All supply lines of a strip feeder arrive at one end of its track. Design the panel that holds their connectors there. It is fixed to an upright steel end plate 94 mm wide and stands out level from it.

It has to hold, from the end plate outward:
- an emergency stop button: 22 mm neck, 40 mm head
- six M20 sockets with 27 mm collars, reaching 35 mm below the panel
- an air regulator hung by its 30 mm neck

The regulator's body is 50 mm square and 50 mm high. A 40 mm wide valve is screwed into each side of it and reaches 77 mm from its middle, across the panel's length. The valves' knob and coil stand up past the panel's edges, to 37 mm above it, and come as near as 40 mm to the regulator's middle. The ring nuts need room for a spanner.

Allow for someone leaning on the outer end with 200 N. Oil and knocks are normal. One per machine, 60 a year.

Leaning on the far end decides the shape. It is 400 mm out, so 200 N makes 80 N m where the panel is welded to the end plate. A flat strip of 80 × 3 mm would see over 600 MPa. With 45 mm lips folded down on both sides, the same 3 mm S235 sheet sees about 26 MPa, and the lips shield the backs of the sockets.

The lips stop at 330 mm, because the valves cross the panel there. A flat tongue 60 mm wide runs on for 70 mm and carries the regulator; it leaves 10 mm or more to the valves' knob and coil. At its root the load gives 200 × 70 / 90 = 156 MPa.

The sockets sit at 38 mm pitch, which leaves room round their nuts. The stop button is 60 mm from the nearest one, so a hand finds it clear of the plugs. The blank is laser-cut with all its holes, its long edges are broken by 0.3 mm, and it is then folded.

The part in CadQuery (millimetres):

```python
"""Connector panel. A channel for the stop button and the cabinet's six leads, with a tongue for the air unit; its origin is the top of the welded end."""

import math
import cadquery as cq


def row(count, pitch, middle=0):
    return [middle + (k - (count - 1) / 2) * pitch for k in range(count)]


EDGE_BREAK, SHORT_EDGE = 0.3, 10  # on pieces too long to tumble: milled, or brushed by hand
PANEL_T = 3
PANEL_L = 330
PANEL_W = 80
PANEL_DROP = 45
PANEL_TONGUE_L, PANEL_TONGUE_W = 70, 60
PLUG_D = 20
PLUG_X = row(6, 38, 205)
STOP_D = 22
STOP_X = 50
REGULATOR_D = 30
REGULATOR_X = 368


def break_edges(piece, t):
    """Both sides of a sheet's long cut edges, and on round their corners."""
    cuts = piece.faces().filter(
        lambda face: any(math.isclose(edge.Length(), t, abs_tol=1e-6) for edge in face.Edges())
    )
    return cuts.edges().filter(lambda edge: edge.Length() > SHORT_EDGE).chamfer(EDGE_BREAK)


channel = (
    cq.Workplane("XY")
    .box(PANEL_L, PANEL_W, PANEL_DROP, centered=(False, True, False))
    .translate((0, 0, -PANEL_DROP))
    .edges("|X and >Z")
    .fillet(2 * PANEL_T)
    .faces("<X or >X or <Z")
    .shell(-PANEL_T)
)

tongue = (
    cq.Workplane("XY", origin=(PANEL_L, 0, 0))
    .rect(2 * PANEL_TONGUE_L, PANEL_TONGUE_W)
    .extrude(-PANEL_T)
    .edges("|Z")
    .fillet(10)
)

result = (
    break_edges(channel.union(tongue), PANEL_T)
    .faces(">Z")
    .workplane(origin=(0, 0, 0))
    .pushPoints([(x, 0) for x in PLUG_X])
    .hole(PLUG_D + 0.5, PANEL_T)
    .pushPoints([(STOP_X, 0)])
    .hole(STOP_D + 0.5, PANEL_T)
    .pushPoints([(REGULATOR_X, 0)])
    .hole(REGULATOR_D + 0.5, PANEL_T)
)
```
